- Central body of a small quadcopter whose four arm connectors break away in a crash. 20 a year, indoors.
- Datum: its centre, z up.
- Connectors: mating planes 19 mm out, every 90°. Each plane holds two 3 mm ball magnets at z ±5, 0.43 proud, and between them a contact block 5.1 wide, 2.5 high and 2.8 long, set back 0.8 behind two 1 mm pins 2.54 apart.
- Circuit board: 25 mm square, 1 thick, underside at z 0.6, holes 20 × 20; comes in from below.
- Cell: 31.5 × 20 × 6.5 on 0.5 tape, from below.
- Covers at z ±8.7, each with four 1.6 mm screws on radius 18.3, at 45° to the connectors.
- Battery socket: 7 × 6.8 × 4.6, mouth 21 out along one diagonal, 5.6 beside it, centre at z -4.4. Its plug stands 4 mm out and may be struck in a crash.
- A rubber band is tied to the body on each diagonal, at z -1, and pulls outward with 0.5 N.
- A fall presses either end with 310 N. Keep it light.

With 20 a year and openings on every side, I sinter it upright in PA12 and drill the ball seats and screw pilots in a jig.

The body is 40 mm round with four flats 38 apart. Eight windows take out about 42% of the wall at mid-height and leave two rings 2 mm high, four joint faces 2.4 thick and four posts. At mid-height about 150 mm² remains, so 310 N gives some 2 MPa. The posts take the cover screws at both ends and the bands round their middles.

The cell's bay is 32.5 × 21, with 0.5 mm of play all round. The board comes up against four lugs, so its screws go in from below before the cell closes the way. One window is widened for the socket, and a block on the wall behind it takes a knock on the plug.

Each ball seat is 0.2 deeper than the ball needs. That room is for epoxy, so a gauge sets how far the ball stands out and not the print.

The model, in CadQuery:

```python
"""Case. Origin in its middle."""

import math
import cadquery as cq

QUARTERS = (1, 2, 3, 4)
MID_Z = 12  # middle plane of case, strips, joints and motors
FOAM = 3
GLASS = 0.3  # fibreglass sheet
PLAY = 0.2  # glue line in printed pockets
LEAD_IN = 0.3
DRILL_STOCK = 0.05  # printed pilots and seats come out small, and are drilled so much over their drawn size
SCREW_D = 1.6
SCREW_PILOT = 1.2
CASE_D, CASE_FLAT = 40, 19
CASE_H = 2 * (MID_Z - FOAM - GLASS)
CASE_INNER_R = 16.7
RING_H = 2
FACE_W, FACE_T = 11, 2.4  # the four joint faces
POST_W = 4
WINDOW_CORNER = 1.5
COVER_SCREW_R, COVER_HOLE_DEPTH = 18.3, 6
LUG_D, LUG_H, LUG_WEB = 4, 4.2, 3
CELL_PLAY = 0.5  # round the cell: the bay is 32.5 x 21
STOP_AT, STOP_L, STOP_W, STOP_H = (-8, 13), 10, 4, 1.4  # the block behind the cell's socket, clear of the board's way in
MAGNET_PITCH = 10
BALL_D, BALL_SEAT, BALL_BACK = 3, 3.05, 2.8  # the seat's shoulder lies a glue line behind the ball
MAGNET_SEAT = 2.05
PIN_PITCH = 2.54
BLOCK_W, BLOCK_H = 2 * PIN_PITCH, PIN_PITCH
CONTACT_SETBACK = 0.8
BARREL_D = 1.5
BOARD_T = 1
BOARD_Z = 12.6
BOARD_HOLE_PITCH = 20
CELL_L, CELL_W, CELL_T, CELL_EDGE = 31.5, 20, 6.5, 1.8
TAPE_T = 0.5
PLUG_W = 5.8
PLUG_H = 3.6
SOCKET_L, SOCKET_WALL, SOCKET_AT = 7, 0.5, 21  # its mouth along the diagonal at 135 degrees, low in the window on the clockwise side, seen from above
WINDOW_FROM = math.degrees(math.asin(FACE_W / 2 / CASE_INNER_R))  # degrees from a joint's middle
WINDOW_TO = 45 - math.degrees(math.asin(POST_W / 2 / CASE_INNER_R))
WINDOW_ANGLE = (WINDOW_FROM + WINDOW_TO) / 2
BOARD_TOP = BOARD_Z + BOARD_T
DETENT_D = MAGNET_SEAT + DRILL_STOCK
BALL_X = -math.sqrt(BALL_D**2 - DETENT_D**2) / 2
BALL_SEAT_DEPTH = math.sqrt(BALL_D**2 - BALL_BACK**2) / 2 - BALL_X + PLAY
LUG_R = BOARD_HOLE_PITCH * math.sqrt(0.5)
SOCKET_W, SOCKET_H = PLUG_W + 2 * SOCKET_WALL, PLUG_H + 2 * SOCKET_WALL
Z_AXIS = (0, 0, 0), (0, 0, 1)


def flatted_cylinder(radius, flat):
    return (
        cq.Workplane("XY")
        .circle(radius)
        .extrude(CASE_H / 2, both=True)
        .intersect(cq.Workplane("XY").box(2 * flat, 2 * flat, CASE_H))
    )


case = flatted_cylinder(CASE_D / 2, CASE_FLAT).cut(flatted_cylinder(CASE_INNER_R, CASE_FLAT - FACE_T))

# eight windows leave two rings, four joint faces and four posts
width = 2 * CASE_INNER_R * math.sin(math.radians(WINDOW_TO - WINDOW_FROM) / 2)
angles = [90 * n + side * WINDOW_ANGLE for n in QUARTERS for side in (1, -1)]
window = (
    cq.Workplane("YZ", origin=(CASE_INNER_R - 1, 0, 0))
    .rect(width, CASE_H - 2 * RING_H)
    .extrude(CASE_D / 4)
    .edges("|X")
    .fillet(WINDOW_CORNER)
)
for angle in angles:
    case = case.cut(window.rotate(*Z_AXIS, angle))

# the cell goes in from below
cell_bay = (
    cq.Workplane("XY", origin=(0, 0, -CASE_H / 2))
    .rect(CELL_L + 2 * CELL_PLAY, CELL_W + 2 * CELL_PLAY)
    .extrude(TAPE_T + CELL_T + CELL_PLAY)
    .edges("|Z")
    .fillet(CELL_EDGE + CELL_PLAY)
)
case = case.cut(cell_bay)

# one window is widened for the socket, which stands on the lower ring; a block on the wall behind it takes a blow on the plug
stop = (
    cq.Workplane("XY")
    .box(STOP_L, STOP_W, RING_H + STOP_H, centered=False)
    .translate((*STOP_AT, -CASE_H / 2))
)
socket = (
    cq.Workplane("XY")
    .box(2 * SOCKET_L, SOCKET_W + 2 * PLAY, SOCKET_H + PLAY, centered=(False, True, False))
    .translate((SOCKET_AT - SOCKET_L, -(POST_W + SOCKET_W) / 2 - PLAY, -CASE_H / 2 + RING_H))
    .rotate(*Z_AXIS, 135)
)
case = case.union(stop).cut(socket)

# lugs for the autopilot
lug_plane = cq.Workplane("XY", origin=(LUG_R, 0, BOARD_TOP - MID_Z))
lug_web = lug_plane.box(CASE_INNER_R + 1 - LUG_R, LUG_WEB, LUG_H, centered=(False, True, False))
lug = (
    lug_plane.circle(LUG_D / 2)
    .extrude(LUG_H)
    .union(lug_web)
    .cut(lug_plane.circle(SCREW_PILOT / 2).extrude(LUG_H))
)
for n in QUARTERS:
    case = case.union(lug.rotate(*Z_AXIS, 90 * n - 45))

# both ends of each post take a cover screw
for normal in (1, -1):
    face = cq.Plane(origin=(0, 0, normal * CASE_H / 2), xDir=(1, 0, 0), normal=(0, 0, normal))
    case = (
        case.copyWorkplane(cq.Workplane(face))
        .polarArray(COVER_SCREW_R, 45, 360, 4)
        .cskHole(SCREW_PILOT, SCREW_D, 90, COVER_HOLE_DEPTH)
    )

# in each joint face two ball seats, and between them the spring contact's pocket
contact = (
    cq.Workplane("YZ", origin=(CASE_FLAT, 0, 0))
    .rect(PIN_PITCH + BARREL_D + 2 * PLAY, BARREL_D + 2 * PLAY)
    .extrude(-FACE_T)
    .union(
        cq.Workplane("YZ", origin=(CASE_FLAT - CONTACT_SETBACK, 0, 0))
        .rect(BLOCK_W + 2 * PLAY, BLOCK_H + 2 * PLAY)
        .extrude(-FACE_T)
    )
)
for x, y in ((0, 1), (-1, 0), (0, -1), (1, 0)):
    joint = cq.Workplane(cq.Plane(origin=(x * CASE_FLAT, y * CASE_FLAT, 0), xDir=(-y, x, 0), normal=(x, y, 0)))
    case = (
        case.copyWorkplane(joint)
        .rarray(1, MAGNET_PITCH, 1, 2)
        .cskHole(BALL_SEAT, BALL_SEAT + 2 * LEAD_IN, 90, BALL_SEAT_DEPTH)
        .copyWorkplane(joint)
        .rarray(1, MAGNET_PITCH, 1, 2)
        .hole(BALL_BACK, FACE_T + 1)
    )
for n in QUARTERS:
    case = case.cut(contact.rotate(*Z_AXIS, 90 * n))

result = case
```
